The hollow cast lower arm of an industrial robot has a round service opening at its shoulder, through which a fitter reaches the reducer's screws and a grease plug; it needs a closure that lies flush, comes out without special tools and goes back in, 10,000 a year. Measured inward from the arm's flat outer face, the opening is a recess 158 mm across and 3 mm deep, then a 148 mm hole through the remaining 6 mm of wall, with nothing behind it for the first 45 mm. The closure sits on the joint's axis and turns with the arm at up to 240°/s, so it carries little but its own weight; it meets oil mist, dust and some grease, and the arm must be able to breathe as it warms.

A closure that snaps in and is prised out again has to stretch, so I mould it in a firm TPE, gated on the rim.

The disc is 3 mm thick and 157.6 mm across: but for one notch, it fills the recess flush with 0.2 mm of gap all round. A skirt of 148.8 mm goes into the 148 mm hole, and its 0.4 mm squeeze on each side seals and stops rattling.

Behind the 6 mm wall a barb grows to 149.6 mm and catches by 0.8 mm a side. It starts 6.5 mm below the disc, so 0.5 mm of play lets it snap home. Its tapered tip, 147 mm across, leads it into the hole. The same flexibility lets the barb spring out of the mould.

A gap 10 mm wide through the skirt lets air pass. It runs on, 1.5 mm deep, across the disc's underside to its edge, because the rim lies flat on the recess's floor and would shut a gap that ended under it. Nor would a screwdriver find a hold to prise the cap out, with only 0.2 mm round the rim, so the edge has a notch there, 10 mm wide and 2 mm deep, right through the disc: the blade goes down it and in under the rim. The 2.8 mm of rim left between the notch and the hole still covers the gap, so dust and splashes have no straight way in.

The part in CadQuery (millimetres):

```python
"""Shoulder cap. Z = 0 is the disc's underside, on the floor of the recess; Z points out of the arm, whose outer face is at Z = 3."""

import cadquery as cq

DRAFT = 1.2
CAP_THICK, CAP_SKIRT, CAP_SQUEEZE = 3, 6, 0.8  # the hubs' caps lie flush
CAP_BARB_PLAY, CAP_BARB_LENGTH = 0.5, 4  # a barb round the skirt snaps behind the wall
CAP_VENT, CAP_VENT_DEPTH, CAP_NOTCH = 10, 1.5, 2  # a gap through the skirt and on under the rim lets the hollow arm breathe, and a notch in the edge lets a screwdriver in
HUB_MOUTH, HUB_CAP, HUB_BARB = 148, 158, 0.8


def slab(origin, width, length, up, corner):
    """A cast block with draft from its parting plane."""
    outline = cq.Sketch().rect(width, length).vertices().fillet(corner)
    return cq.Workplane("XY", origin=origin).placeSketch(outline).extrude(up, taper=DRAFT)


rim, skirt, inside = HUB_CAP - 0.4, HUB_MOUTH + CAP_SQUEEZE, HUB_MOUTH - 4
barb, catch = HUB_MOUTH + 2 * HUB_BARB, -CAP_SKIRT - CAP_BARB_PLAY
tip = catch - CAP_BARB_LENGTH

# Half section as (radius, height), with the chamfers at the skirt's root and the rim drawn in
profile = [
    (0, 0),
    (inside / 2 - 1, 0),
    (inside / 2 - 0.25 / tip, -1),
    (inside / 2 + 0.25, tip),
    (HUB_MOUTH / 2 - 0.5, tip),
    (barb / 2, catch - 0.5),
    (barb / 2, catch),
    (skirt / 2 - 0.1, catch),
    (skirt / 2, 0),
    (rim / 2, 0),
    (rim / 2, CAP_THICK - 0.3),
    (rim / 2 - 0.3, CAP_THICK),
    (0, CAP_THICK),
]

vent = slab((-HUB_MOUTH / 2, 0, tip), 12, CAP_VENT, CAP_VENT_DEPTH - tip, corner=1)
notch = slab((-rim / 2, 0, 0), 2 * CAP_NOTCH, CAP_VENT, CAP_THICK + 1, corner=1)

result = (
    cq.Workplane("XZ")
    .polyline(profile)
    .close()
    .revolve(360, (0, 0, 0), (0, 1, 0))
    .cut(vent)
    .cut(notch)
)
```
